One brace runs across the front of a tripod and has to come off a leg by hand when the stand is folded. This is its loose end, 3,000 a year.

Put the datum where the rod's line meets the vertical through the catch. The catch is a level ring of 8 mm rod with an 11 mm hole, its mid-plane 9.5 mm below the datum. The brace rises 2.8° towards it and pivots at its far end, 636 mm away. Lifting it by 5° must free it, but jolts must not.

At the other end is an adjuster with an M10 left-hand thread, 24 mm long. It starts 247 mm from the datum in normal use, and 227 mm when the brace is shortest. In normal use this rod should end about 20 mm short of the adjuster's middle, which is 340 mm from the datum. Pull is 260 N, push 60 N, outdoors.

A plain hook drops into the ring and needs no loose pin. It is 10 mm mild steel rod, 1 mm thinner than the ring's hole, bent once.

The bend is 93° and not square. As the brace rises by 2.8°, this sets the tail plumb in the level ring. The tail reaches 43 mm below the corner, about 30 mm beyond the ring's underside, so a jolt won't throw it out. Lifting by 5° raises the hook 636 × sin 5° = 55 mm, which clears it. The centre-line radius of 10 mm leaves 5 mm inside, half the rod, and lets the hook sit close to the ring.

The pull acts 9.5 mm below the corner: 260 N × 9.5 mm = 2.5 Nm, or 25 MPa in the rod.

The straight end is 320 mm long, with 130 mm of rolled left-hand thread.

The part in CadQuery (millimetres):

```python
"""Front hook rod. Origin at the corner of its hook; M10 left-hand."""

import math
import cadquery as cq

ROD = 10
ROD_CHAMFER = 1
HOOK_RODS, HOOK_BEND, HOOK_ANGLE, HOOK_TAIL = (320, 270), 10, 93, 43  # bent past square, the tail follows the arc on which it is lifted out


def sin(degrees):
    return math.sin(math.radians(degrees))


def cos(degrees):
    return math.cos(math.radians(degrees))


length = HOOK_RODS[0]
setback = HOOK_BEND * math.tan(math.radians(HOOK_ANGLE / 2))  # from the corner to the ends of the bend

path = (
    cq.Workplane("XZ")
    .moveTo(-length, 0)
    .lineTo(-setback, 0)
    .threePointArc(
        (-setback + HOOK_BEND * sin(HOOK_ANGLE / 2), -HOOK_BEND + HOOK_BEND * cos(HOOK_ANGLE / 2)),
        (setback * cos(HOOK_ANGLE), -setback * sin(HOOK_ANGLE)),
    )
    .lineTo(HOOK_TAIL * cos(HOOK_ANGLE), -HOOK_TAIL * sin(HOOK_ANGLE))
)

result = (
    cq.Workplane("YZ", origin=(-length, 0, 0))
    .circle(ROD / 2)
    .sweep(path)
    .faces("%PLANE")
    .edges()
    .chamfer(ROD_CHAMFER)
)
```
